On top of a robot's shoulder, the 70 mm wide slot in which the arm lifts needs a fixed cover strip. All sizes are from the lift axis. The slot ends 47 mm toward the body, and the shoulder covers beside it have a round head of 64 mm radius. A shutter on the arm passes beneath at 61 mm radius, up to 51 degrees past the top toward the body. Both radii hold in the middle of the slot: head and shutter are crowned, and lie 5 to 6 mm nearer the axis at its sides. The strip must reach outward and down to 47 mm above the axis, where the shutter takes over with the arm hanging. The shutter's edge then lies 48 degrees above level, which is 45 mm above the axis in the middle and 42 mm at the sides. It fixes to the flat top of a metal block, 33 mm above the axis, with two M3 threads 65 mm toward the body and 13 mm either side of the middle. There the covers pass over it, with their inside about 60 mm above the axis. The robot works indoors in public halls, and 200 strips are needed a year.

The strip must close the slot without touching the moving shutter, and its screws lie under the neighbouring covers. So it is a curved shell with a stepped leg that ducks under the covers to a foot on the block. The foot is 3 mm thick and takes both M3 screws, which the covers then hide.

The underside has a radius of 62 mm, 1 mm clear of the shutter. The outside is a 64 mm curve set off-centre: it stands 4.5 mm proud of the covers at the crest and runs down almost flush at the outer lip. In the slot the strip is 69 mm wide, which leaves 0.5 mm each side. The leg stays outside the shutter's sweep.

The leg alone is too weak for a public hall. The crest stands 49 mm out from a PA12 leg of 3.5 by 24 mm: about 3 N there would press it on to the shutter, and without the shutter's support 48 N, less than a leaning hand, would bring the leg to the 48 MPa at which it breaks. So a flange 3 mm wide and 2 mm thick runs along each side, from the top to 30 degrees outward, 0.3 mm over the covers' edges. About 1 N on the crest brings the flanges down on the covers, which carry the rest, with 0.7 mm still left to the shutter. A palm's 100 N then bends the strip by 0.4 mm, reckoned as a plain beam 40 mm wide and 6 mm thick, and leaves 0.3 mm for the covers to give.

The flanges are level across underneath, 58.2 mm from the axis, because the covers slide in beneath them from the sides. If they followed the covers' fall, the covers' edges would catch on them by 1 mm.

A level lip would leave a slit above the shutter when the arm hangs, 1.7 mm in the middle and 5 mm at the sides. So outside the middle 25 mm it runs on down to a plane through the lift axis, 50 degrees above level, which leaves at most 2.4 mm. It goes no lower: with the arm raised to its stop, the cuff at the shutter's foot comes up to 49 degrees, 0.8 mm from the lip.

This shape would need slides in a mould, which 200 a year do not repay. I have it sintered in PA12, smoothed and painted black.

The part in CadQuery (millimetres):

```python
"""Shoulder cap."""

import cadquery as cq

BOTH = (1, -1)
ARM_X = 325
SHOULDER_ROWS = ((0, 58, 64, 3), (24, 58, 64, 2.85), (48, 59, 63, 2.4), (71.5, 61, 61, 2))  # along, half depth, half height, fullness
SLOT_W, SLOT_END, CAP_END = 70, 47, 47  # the upper arm's way through the shoulder
SLEEVE_R = 16
FLANGE_X = 249
BLOCK_BACK = FLANGE_X - ARM_X
BLOCK_H = 66
CLEARANCE = {3: 3.4}


def block(xs, ys, zs):
    return (
        cq.Workplane("XY")
        .box(xs[1] - xs[0], ys[1] - ys[0], zs[1] - zs[0])
        .translate((sum(xs) / 2, sum(ys) / 2, sum(zs) / 2))
    )


def span(size, middle=0):
    return middle - size / 2, middle + size / 2


def drum(wall, length, at=(0, 0, 0)):
    """The shoulder's round head about the lift axis Y, that far under the skin, drawn out backwards by length."""
    _, depth, r, full = SHOULDER_ROWS[0]
    edge = SLOT_W / 2 + 1
    rim = r * (1 - (edge / depth) ** full) ** (1 / full) - wall
    head = (
        cq.Workplane("XY", origin=at)
        .moveTo(0, -edge)
        .lineTo(rim, -edge)
        .threePointArc((r - wall, 0), (rim, edge))
        .lineTo(0, edge)
        .close()
        .revolve(360, (0, 0, 0), (0, 1, 0))
    )
    back = (
        cq.Workplane("YZ", origin=at)
        .moveTo(-edge, 0)
        .lineTo(-edge, rim)
        .threePointArc((0, r - wall), (edge, rim))
        .lineTo(edge, 0)
        .close()
        .extrude(-length)
    )
    return head.union(back)


CAP_CREST = (-4, 0, 4.5)  # it stands proud of the covers
CAP_LIP = 39.4  # this far out the level lip meets a plane through the axis, 50 degrees above level
CAP_FLANGE, CAP_FLANGE_R = (3, 2), 58.2  # width and thickness; radius underneath, 0.3 over the covers' edges
CAP_HOLES = [(BLOCK_BACK + 11, s * 13) for s in BOTH]


def make_shoulder_cap():
    """The black strip that closes the top of the arm's slot."""
    top, foot = SHOULDER_ROWS[0][2], BLOCK_H / 2
    outline = (
        cq.Workplane("XY", origin=(100.5 - SLOT_END, 0, foot))
        .box(200, SLOT_W - 1, top, centered=(True, True, False))
        .edges("|Z")
        .fillet(SLEEVE_R - 0.5)
    )
    lip = (
        cq.Workplane("XZ")
        .polyline([(0, 0), (CAP_LIP, CAP_END), (100, CAP_END), (100, 0)])
        .close()
        .extrude(SLOT_W, both=True)
    )
    part = drum(0, SLOT_END, CAP_CREST).cut(drum(2, SLOT_END + 1)).intersect(outline).cut(lip)

    # under a hand the flanges rest on the covers, which slide in beneath them from the sides
    wide, thick = CAP_FLANGE
    section = (
        cq.Sketch()
        .push([((SLOT_W - 1) / 2, CAP_FLANGE_R + thick / 2)])
        .rect(2 * wide, thick)
        .reset()
        .vertices()
        .fillet(0.5)
    )
    flange = cq.Workplane("YZ").placeSketch(section).revolve(30, (0, 0, 0), (1, 0, 0))
    part = part.union(flange).union(flange.mirror("XZ"))

    # leg and foot
    part = (
        part.union(block((2 - SLOT_END, 8 - SLOT_END), span(24), (top - 12, top - 1.5)))
        .union(block((-SLOT_END - 8, 8 - SLOT_END), span(24), (top - 12, top - 7)))
        .union(block((-SLOT_END - 8, -SLOT_END - 4.5), span(24), (foot, top - 7)))
        .union(block((BLOCK_BACK + 6, -SLOT_END - 4.5), span(36), (foot, foot + 3)))
    )
    holes = (
        cq.Workplane("XY", origin=(0, 0, foot))
        .pushPoints(CAP_HOLES)
        .circle(CLEARANCE[3] / 2)
        .extrude(3)
    )
    return part.cut(holes)


result = make_shoulder_cap()
```
